Each digit of a pneumatic glove has a soft TPU bellows along its back, and this part ties the closed end to the cloth. Measure from a point on the cloth under the bellows' axis, which runs 14.5 mm up. The bellows has a 12 mm shoulder 4 mm behind that point, then a 7 mm stem, and a button of 11.5 x 1.7 mm that starts 1.9 mm behind it. It can only come in from the thumb side. It pushes forward with 19 N and pulls back with 15 N. The cloth is flat from 6.5 mm behind to 9.5 mm ahead, and reaches at least 12 mm to each side. It has holes 3.5 mm behind and 5.5 mm ahead, over a plate whose 3.2 mm holes are countersunk to 5 mm from the skin side. The plate's 5.2 mm posts stand in the cloth's holes and end level with the cloth's top; its underside lies 2.3 mm below that, and the countersinks are 0.9 mm deep. At the posts' tops the holes are chamfered to 3.6 mm, 0.2 mm deep, for the studs' roots. Yearly need: 100,000.

Push and pull both act 14.5 mm up, so the foot must resist tipping. With the holes 9 mm apart, one stud is pulled with 19 × 14.5 / 9 = 31 N, or 4.4 MPa of direct tension on a 3 mm stud. ABS carries that, and its studs can be heat-staked flush into the countersinks.

The body is an arch 19 mm wide and 8 mm long. Its 2 mm rear wall stands between shoulder and button: the shoulder pushes on it, the button pulls on it. The stem snaps in through a 6 mm throat, and a side slot takes the button.

A toe reaches 8 mm ahead and a heel 6 mm behind, so both studs have material over them and the foot stays on flat cloth. The foot is cored out, but its front and rear walls are 2.4 mm thick in the middle, by the studs, against 1.1 mm elsewhere. The front stud stands wholly ahead of its wall, under the 2 mm toe. At most 31 N, 1.5 mm out from the wall, bends a 5 mm width of the toe with 31 × 1.5 × 6 / (5 × 2²) = 14 MPa, which ABS carries too.

The mould opens along the finger. One slide cores the foot and forms the studs; another forms the button's slot.

The model, in FreeCAD:

```python
"""Tip anchor, drawn with its studs staked. For the mould, make_tip_anchor(staked=False) gives them straight and longer, without heads."""

import math
import FreeCAD as App
import Part
from FreeCAD import Vector

DRAFT = 0.6
SLOPE = math.tan(math.radians(DRAFT))
CLOTH = 1.5
AXIS_H = 14.5
STEM_THROAT = 6
STEM_D = 7
BUTTON_D = 11.5
ANCHOR_WALL = 2
CLIP_L = 8
ARCH_W = 19
TOE, HEEL, TOE_W, TOE_T = 8, 6, 15, 2  # the tip anchor's toe and heel stand on its plate's posts
ANCHOR_STUDS = (TOE - HEEL) / 2  # the middle between its studs
STUD_WALL, STUD_WALL_W, STUD_WALL_RUN = 2.4, 5, 6  # its foot's walls by the studs: thickness, width, and the taper to each side
ANCHOR_STEP = 0.4  # the anchor's rear wall stands back from its cap
STUD_D, STUD_SPAN, STUD_HOLE, HEAD_D, HEAD_DEPTH, LEAD_IN = 3, 9, 3.2, 5, 0.9, 0.3
PINCH = 0.4
PLATE_T = 1.2
PLATE_UNDER = PINCH - CLOTH - PLATE_T
FOOT_WALL = 1.1
FOOT_CORE = 7.2
STUDS = (-STUD_SPAN / 2, STUD_SPAN / 2)
ANCHOR_PLATE_AT = App.Placement(Vector(0, ANCHOR_STUDS, 0), App.Rotation(Vector(0, 0, 1), 90))


def polygon(points):
    return Part.makePolygon(points + points[:1])


def stud_head():
    """A staked head, which fills its countersink."""
    return Part.makeCone(HEAD_D / 2, STUD_HOLE / 2, HEAD_DEPTH, Vector(0, 0, PLATE_UNDER))


def studs(staked):
    """A foot's two studs. As moulded, each is longer by what its head takes."""
    r, neck = STUD_D / 2, PLATE_UNDER + HEAD_DEPTH
    end = neck if staked else neck - stud_head().Volume / (math.pi * r ** 2)
    profile = [(0, 0.5), (r + LEAD_IN - 0.1, 0.5), (r + LEAD_IN - 0.1, 0), (r + 0.02, 0.1 - LEAD_IN), (r - 0.02, end), (0, end)]
    section = Part.Face(polygon([Vector(x, 0, z) for x, z in profile]))
    stud = section.revolve(Vector(0, 0, 0), Vector(0, 0, 1), 360)
    if staked:
        stud = stud.fuse(stud_head())
    return [stud.translated(Vector(x, 0, 0)) for x in STUDS]


def keyhole(d, throat):
    """A seat on the bellows' axis that is open to the thumb side: a throat, and a flared mouth."""
    waist, mouth = math.sqrt(d ** 2 - throat ** 2) / 2 + 0.5, ARCH_W / 2 + 1
    points = [(0, -throat / 2), (waist, -throat / 2), (mouth, -d / 2 - 0.5), (mouth, d / 2 + 0.5), (waist, throat / 2), (0, throat / 2)]
    section = Part.Face(polygon([Vector(x, 0, AXIS_H + z) for x, z in points]))
    seat = Part.makeCylinder(d / 2, CLIP_L / 2, Vector(0, 0, AXIS_H), Vector(0, -1, 0))
    return seat.fuse(section.extrude(Vector(0, -CLIP_L / 2, 0))).removeSplitter()


def arch(width, y):
    """The arch's outline at y, drawn in by the draft."""
    inset = abs(y) * SLOPE
    half = width / 2 - inset
    left, right = Vector(-half, y, AXIS_H), Vector(half, y, AXIS_H)
    sides = Part.makePolygon([left, Vector(-half, y, inset), Vector(half, y, inset), right])
    top = Part.Arc(right, Vector(0, y, AXIS_H + half), left).toShape()
    return Part.Wire(sides.Edges + [top])


def button_slot():
    """The room in a tip anchor that takes the bellows' button from the side."""
    mouth, end, r = ARCH_W / 2 + 1, ANCHOR_WALL - ARCH_W / 2, BUTTON_D / 2 + 0.15
    y = -CLIP_L / 2
    points = [(end, AXIS_H), (end, AXIS_H - r), (mouth, AXIS_H - r - 0.2), (mouth, AXIS_H + r + 0.2), (end + r, AXIS_H + r)]
    points = [Vector(x, y, z) for x, z in points]
    middle = Vector(end + r - r * math.sqrt(0.5), y, AXIS_H + r * math.sqrt(0.5))
    arc = Part.Arc(points[-1], middle, points[0]).toShape()
    section = Part.Face(Part.Wire(Part.makePolygon(points).Edges + [arc]))
    slot = section.extrude(Vector(0, CLIP_L, 0))
    corner = [e for e in slot.Edges
              if abs(e.CenterOfMass.x - end) < 0.01 and abs(e.CenterOfMass.z - (AXIS_H - r)) < 0.01]
    slot = slot.makeFillet(1, corner)

    # the side walls open towards the mouth
    back, front = end - 1, mouth + 1
    half_back = CLIP_L / 2 - ANCHOR_WALL + (back - end) * SLOPE
    half_front = CLIP_L / 2 - ANCHOR_WALL + (front - end) * SLOPE
    wedge = Part.Face(polygon([
        Vector(back, -half_back, 0),
        Vector(front, -half_front, 0),
        Vector(front, half_front, 0),
        Vector(back, half_back, 0),
    ])).extrude(Vector(0, 0, 2 * AXIS_H))
    return slot.common(wedge)


def rounded_rectangle(length, width, r, z):
    x, y = length / 2 - r, width / 2 - r
    arcs = [Part.makeCircle(r, Vector(cx, cy, z), Vector(0, 0, 1), angle, angle + 90)
            for cx, cy, angle in ((x, y, 0), (-x, y, 90), (-x, -y, 180), (x, -y, 270))]
    edges = []
    for arc, following in zip(arcs, arcs[1:] + arcs[:1]):
        edges += [arc, Part.makeLine(arc.Vertexes[-1].Point, following.Vertexes[0].Point)]
    return Part.Wire(edges)


def stud_wall(z, grow):
    """The outline of a foot's wall by a stud, grown by the draft."""
    face, waist, half = CLIP_L / 2, CLIP_L / 2 - STUD_WALL, STUD_WALL_W / 2
    slant = math.hypot(STUD_WALL_RUN, STUD_WALL)
    inner = half + grow * (slant - STUD_WALL_RUN) / STUD_WALL
    outer = half + STUD_WALL_RUN + grow * (slant + STUD_WALL_RUN) / STUD_WALL
    return polygon([
        Vector(-inner, waist - grow, z),
        Vector(inner, waist - grow, z),
        Vector(outer, face + grow, z),
        Vector(-outer, face + grow, z),
    ])


def anchor_core():
    """The hollow under a tip anchor's foot, waisted between its studs."""
    length, width = ARCH_W - 2 * FOOT_WALL, CLIP_L - 2 * FOOT_WALL
    inset = (FOOT_CORE + 0.1) * SLOPE
    core = Part.makeLoft([
        rounded_rectangle(length, width, 0.4, -0.1),
        rounded_rectangle(length - 2 * inset, width - 2 * inset, 0.4 - inset, FOOT_CORE),
    ], True, True)
    height = FOOT_CORE + 1
    wall = Part.makeLoft([stud_wall(-0.1, 0), stud_wall(height - 0.1, height * SLOPE)], True, True)
    return core.cut(wall).cut(wall.rotated(Vector(0, 0, 0), Vector(0, 0, 1), 180))


def toe_outline(y):
    inset = abs(y) * SLOPE
    half = TOE_W / 2 - inset
    return polygon([
        Vector(-half, y, inset),
        Vector(half, y, inset),
        Vector(half, y, TOE_T - inset),
        Vector(-half, y, TOE_T - inset),
    ])


def make_tip_anchor(staked=True):
    anchor = Part.makeLoft([arch(ARCH_W, y) for y in (-CLIP_L / 2, 0, CLIP_L / 2)], True, True)
    rim = [e for e in anchor.Edges if abs(e.CenterOfMass.y - CLIP_L / 2) < 0.001]
    anchor = anchor.makeChamfer(0.6, rim)

    y, r = -(CLIP_L / 2 - ANCHOR_WALL + 0.5), ARCH_W / 2 + 1
    step = Part.makeBox(2 * r, ANCHOR_WALL, r, Vector(-r, y - ANCHOR_WALL, AXIS_H))
    step = step.cut(Part.makeCylinder(ARCH_W / 2 - ANCHOR_STEP, ANCHOR_WALL + 2, Vector(0, y + 1, AXIS_H), Vector(0, -1, 0)))
    anchor = anchor.cut(step)

    for reach in (TOE, -HEEL):
        toe = Part.makeLoft([toe_outline(0), toe_outline(reach)], True, True)
        corners = [e for e in toe.Edges if abs(e.CenterOfMass.y - reach) < 0.001 and e.Length < 2 * TOE_T]
        toe = toe.makeFillet(abs(reach) - CLIP_L / 2 - 0.5, corners)
        anchor = anchor.fuse(toe).removeSplitter()

    anchor = anchor.cut(button_slot())
    anchor = anchor.cut(keyhole(STEM_D, STEM_THROAT))
    anchor = anchor.cut(anchor_core())
    anchor = anchor.multiFuse([stud.transformed(ANCHOR_PLATE_AT.toMatrix()) for stud in studs(staked)])
    return anchor.removeSplitter()


result = make_tip_anchor()
Part.show(result)
```
